Every wheel of a light vehicle has one of these on its 20 mm axle, 800 a year. It keeps the inner ring of a sealed 20 x 47 x 14 mm ball bearing 24 mm from the next part, which is a second such bearing at the front and the wheel hub at the rear. The axle nut clamps the stack with about 25 kN. The inner ring's shoulder is 28.6 mm across, and the hole around the spacer is 41 mm wide. At the front, the outer rings sit on shoulders that are also 24 mm apart.

The piece is a plain sleeve that carries the nut's force past the gap. Its outside is 28 mm, which uses nearly the whole end of the inner ring but touches neither seal nor outer ring. The bore is 20.2 mm, so it slides over the axle without centring anything.

That leaves an area of 250 mm² at the chamfered ends. The bearing's bore has a rounded corner of 1 mm, so its flat face starts at 22 mm; about 210 mm² touch, and 25 kN press them with 120 MPa. C45 takes this without setting, so the nut stays tight.

The length decides how the front bearings run. If it were shorter than the distance between the outer rings' shoulders, the nut would load the balls sideways. So it is turned from tube, parted off and then faced to length. A length of just 24 mm leaves nothing for tolerances: if spacer and hub are each 0.05 mm out, the spacer can be 0.1 mm too short. So it is 24.1 mm long, held to ±0.03 mm, and the front hub's designer is asked to hold the hub's shoulders 24 ±0.05 mm apart. It is then 0.02 to 0.18 mm longer than their distance, and the second bearing is pressed in, by both rings, only until it meets the spacer. At the rear, the extra length only sets the hub 0.1 mm further out, and the floating brake caliper follows the disc. Chamfers of 0.3 mm keep burrs off the bearing's face.

The part in CadQuery (millimetres):

```python
"""Bearing spacer."""

import cadquery as cq

HUB_BACK = -42
HUB_NOSE = 10
SPACER_EXTRA = 0.1  # over the distance between the front hub's shoulders, so that the nut never loads the balls
SPACER_L = HUB_NOSE - HUB_BACK - 28 + SPACER_EXTRA  # held to ±0.03
SPACER_BORE = 20.2
SPACER_OD = 28
SPACER_CHAMFER = 0.3

result = (
    cq.Workplane("XY")
    .circle(SPACER_OD / 2)
    .circle(SPACER_BORE / 2)
    .extrude(SPACER_L)
    .edges("%CIRCLE")
    .chamfer(SPACER_CHAMFER)
)
```
